Please design the moving half of a camera mount: it carries a board camera and swings from level to 15 degrees down inside a fixed U-shaped bracket. It is set once and clamped. We build 300 a year.

All sizes are from the tilt axis, which runs sideways.
- Fixed bracket: 55 mm between its cheeks. Its web's inner face is 8 mm ahead, with inside bends of 1.5 mm radius. M3 screws come through the cheeks from outside, one pair on the axis and one pair 12 mm behind it. The rear pair runs in curved slots in the bracket, so that it can rise with this part through the 15 degrees.
- Camera: a 38 x 38 mm board with four pillars, tapped M2 on a 34 mm square. The pillars' rear ends must lie 20 mm behind the axis, and the camera is centred on it. It weighs about 22 g.

The bracket's cheeks are to clamp flat on this part at every angle. Dry, indoors.

With so little weight, stiffness comes easily; what matters is fitting between the bracket's bends. I bend a U from 1.5 mm DC01, laser-cut, tumbled and coated, 54.5 mm wide outside. That leaves 0.25 mm a side for the bends and the coat.

The web's front face is 20 mm behind the axis and has four 2.4 mm holes on the 34 mm square. Each cheek has two 4.2 mm holes for pressed-in M3 nuts, on the axis and 12 mm behind, so the screws tighten from outside with no loose nut.

The cheeks are 42 mm high and reach 5.5 mm ahead of the axis. Left square, a front corner would swing to 10.7 mm ahead at full tilt and hit the web at 8 mm. Cutting the corners back 17 mm at 45 degrees keeps the cheeks just off the bends.

CAD program (OpenSCAD, mm):

```openscad
// Camera cradle. Its origin is on the tilt axis.

$fn = 96;
eps = 0.01;

CLEAR_2 = 2.4;
CLINCH_HOLE_3 = 4.2;
MOUNT_T = 1.5;
MOUNT_W = 58;
CLAMP_R = 12;
CRADLE_H = 42;
CRADLE_BACK = 20;
CRADLE_NOSE = 5.5;
CRADLE_CORNER = 24;  // the cheeks' cut corners stay off the bracket's bends at full tilt
CRADLE_PLAY = 0.25;  // for the bends and the coat; the cheeks spring shut under their screws
CAMERA_HOLES = 34;
SIDES = [-1, 1];
CRADLE_W = MOUNT_W - 2 * (MOUNT_T + CRADLE_PLAY);

// An area open to the nose, with its two back corners rounded.
module outline(width, back, nose, r) {
    hull() {
        for (s = SIDES)
            translate([s * (width / 2 - r), back - r])
                circle(r);
        translate([-width / 2, -nose])
            square([width, nose]);
    }
}

// The section of the bent sheet: the inside radius is one thickness.
module folded(t) {
    difference() {
        outline(CRADLE_W, CRADLE_BACK + t, CRADLE_NOSE, 2 * t);
        outline(CRADLE_W - 2 * t, CRADLE_BACK, CRADLE_NOSE + eps, t);
    }
}

module cradle() {
    difference() {
        linear_extrude(CRADLE_H, center = true)
            folded(MOUNT_T);

        for (sx = SIDES, sz = SIDES)
            translate([sx * CAMERA_HOLES / 2, 0, sz * CAMERA_HOLES / 2])
                rotate([-90, 0, 0])
                    cylinder(d = CLEAR_2, h = CRADLE_W);

        rotate([90, 0, 90])
            linear_extrude(2 * CRADLE_W, center = true) {
                for (y = [0, CLAMP_R])
                    translate([y, 0])
                        circle(d = CLINCH_HOLE_3);
                for (s = SIDES)
                    translate([-CRADLE_NOSE, s * CRADLE_H / 2])
                        rotate(45)
                            square(CRADLE_CORNER, center = true);
            }
    }
}

cradle();
```
